- Job: uppermost section of a drum pump's suction tube. It carries the whole pump above the drum and leads oil up to it.
- Datum: lower face of the pump's bottom cap.
- Above the datum: the cap has a plain bore of 33.35 mm for 15 mm, then a G1 thread up to 33 mm, where its chamber begins.
- Below: the next section's end face lies at 360 mm. It is 33.7 mm outside, with an M31 x 1 female thread 24 mm deep.
- Between them the tube slides and turns in a 34.5 mm guide, where an M6 screw clamps it.
- Load: 68 Nm of bending from the cap down to the guide; almost none at the lower joint.
- Both joints must be airtight with thread sealant.
- Oil and diesel to 60 °C, under a roof.
- 8,000 a year.

The guide and the next section call for a smooth 33.7 mm outside, which is standard 1 inch pipe. I take the heavy grade of EN 10255, which comes in S195T steel, with a 4 mm wall and 25.7 mm bore, because both threads cut deep. A 29.7 mm bore would leave only 0.3 mm under the G1 thread and nothing under the M31 spigot.

The upper end is turned to 33.25 mm. Its first 12 mm stay plain and fit the cap's bore with 0.1 mm of play, so the bending goes into a full wall and not into the thread: 68,000 / 2,321 mm³ = 29 MPa. If the shank bore nothing, the thread root would see 52 MPa, still far below the steel's 195 MPa yield.

The lower spigot is 22 mm long with a 2 mm relief at its shoulder, so the sections close flush. The pipe is sawn, turned at both ends and zinc plated. It is 415 mm long overall.

CAD program (CadQuery, mm):

```python
"""Top tube, upright: z = 0 is its lower shoulder, and the cap's lower face is at z = 360."""

import cadquery as cq

PIPE_D = 33.7
SECTION_L = 360
PIPE_BORE = 25.7  # EN 10255 heavy in the two upper sections
JOINT_D = 31
JOINT_L = 22
JOINT_RELIEF = 2
STUB_D = 33.25
STUB_L = 33


def spigot():
    """Half section of the male end of a tube whose shoulder is at z = 0."""
    r, root = JOINT_D / 2, JOINT_D / 2 - 0.7
    return [(PIPE_BORE / 2, -JOINT_L), (root, -JOINT_L), (r, 0.7 - JOINT_L), (r, -JOINT_RELIEF), (root, -JOINT_RELIEF), (root, 0),
            (PIPE_D / 2 - 0.5, 0), (PIPE_D / 2, 0.5)]


r, top = STUB_D / 2, SECTION_L + STUB_L
tube = (
    cq.Workplane("XZ")
    .polyline([*spigot(), (PIPE_D / 2, SECTION_L - 1), (r, SECTION_L), (r, top - 1.6), (r - 1.6, top), (PIPE_BORE / 2, top)])
    .close()
    .revolve(360, (0, 0, 0), (0, 1, 0))
)

result = tube
```
